- Job: hold a wrapped heating stack under lasting pressure and pass its heat on from both broad faces.
- Stack: 19.4 x 3.9 mm over its film, 127 mm long, corners 0.7 mm. The film must not be scraped as the stack goes in.
- Inside are four brittle ceramic plates, 15 mm wide, whose thickness may differ by 0.04 mm. Each needs about 0.3 MPa or more, cold and hot.
- Surroundings: a cavity of 24 x 6.7 mm, 135 mm long, with 4 mm kept for a seal at each end. Heat-conducting silicone fills what is left.
- 150 W, up to 220 °C at the plates. No adjustment at the bench.
- 20,000 a year.

A rigid sleeve can't follow plates of unequal thickness, so the tube itself has to be the spring. It is extruded in aluminium 6063 with an even 1 mm wall and sawn to 127 mm.

Each side wall has a fold that points inward. The tube is extruded 0.25 mm more open on each face, and the stack slides in freely. A press then closes the folds. The broad faces start bowed inward by 0.1 mm; flattened on the stack, they stay sprung. I estimate 0.5 MPa, and 0.34 MPa on a plate 0.04 mm thin, both to be tested.

Closed, the folds stand 19.6 mm apart, 0.1 mm clear of the film on each side. Outside, the tube measures about 23.1 x 5.9 mm, which leaves 0.4 mm for silicone on each broad face.

The model, in FreeCAD:

```python
"""Core tube, drawn as pressed on the stack. Extruded open, with its faces bowed inward: opened = 0.25, crown = 0.1. The press closes the folds, and the flattened faces stay sprung on the stack."""

import FreeCAD as App
import Part
from FreeCAD import Vector
from math import sin, sqrt, tan

PLAY = 0.2
BODY_L = 135
PTC_T = 2.5
ELECTRODE_T = 0.5
FRAME_W = 19
WRAP_T = 0.2
STACK_T = PTC_T + 2 * ELECTRODE_T
TUBE_T = 1
TUBE_BORE = 22
FOLD_L = 2.5
FOLD_R = 1.3
CREASE_R = 0.4
SEAL_T = 4
CORE_L = BODY_L - 2 * SEAL_T


def symmetric(half):
    """A whole outline from the corners of its right half."""
    return half + [(-x, y) for x, y in reversed(half)]


def tube_bore(opened=0, crown=0):
    """The bore of the core tube, with a fold that points inward in each side wall."""
    x, y = TUBE_BORE / 2, STACK_T / 2 + WRAP_T + opened
    face = [(x / 3, y - crown), (FRAME_W / 2, y)] if crown else []
    outline = symmetric([*[(u, -v) for u, v in face], (x, -y), (x - sqrt(FOLD_L**2 - y**2), 0), (x, y), *face[::-1]])
    corners = [Vector(u, v, 0) for u, v in outline]
    arcs, ends = [], []
    for i, p in enumerate(corners):
        r = FOLD_R if abs(p.y) < PLAY else CREASE_R if abs(p.x) > x - PLAY else 0
        back = (corners[i - 1] - p).normalize()
        ahead = (corners[(i + 1) % len(corners)] - p).normalize()
        half = back.getAngle(ahead) / 2
        start, end = p + back * (r / tan(half)), p + ahead * (r / tan(half))
        if r:
            middle = p + (back + ahead).normalize() * (r / sin(half) - r)
            arcs.append(Part.Arc(start, middle, end).toShape())
        ends.append((start, end))
    lines = [Part.LineSegment(ends[i - 1][1], ends[i][0]).toShape() for i in range(len(ends))]
    return Part.Face(Part.Wire(Part.sortEdges(lines + arcs)[0]))


opened = 0
crown = 0

bore = tube_bore(opened, crown)
length = Vector(0, 0, CORE_L)
tube = bore.makeOffset2D(TUBE_T).extrude(length).cut(bore.extrude(length))

result = tube
Part.show(result)
```
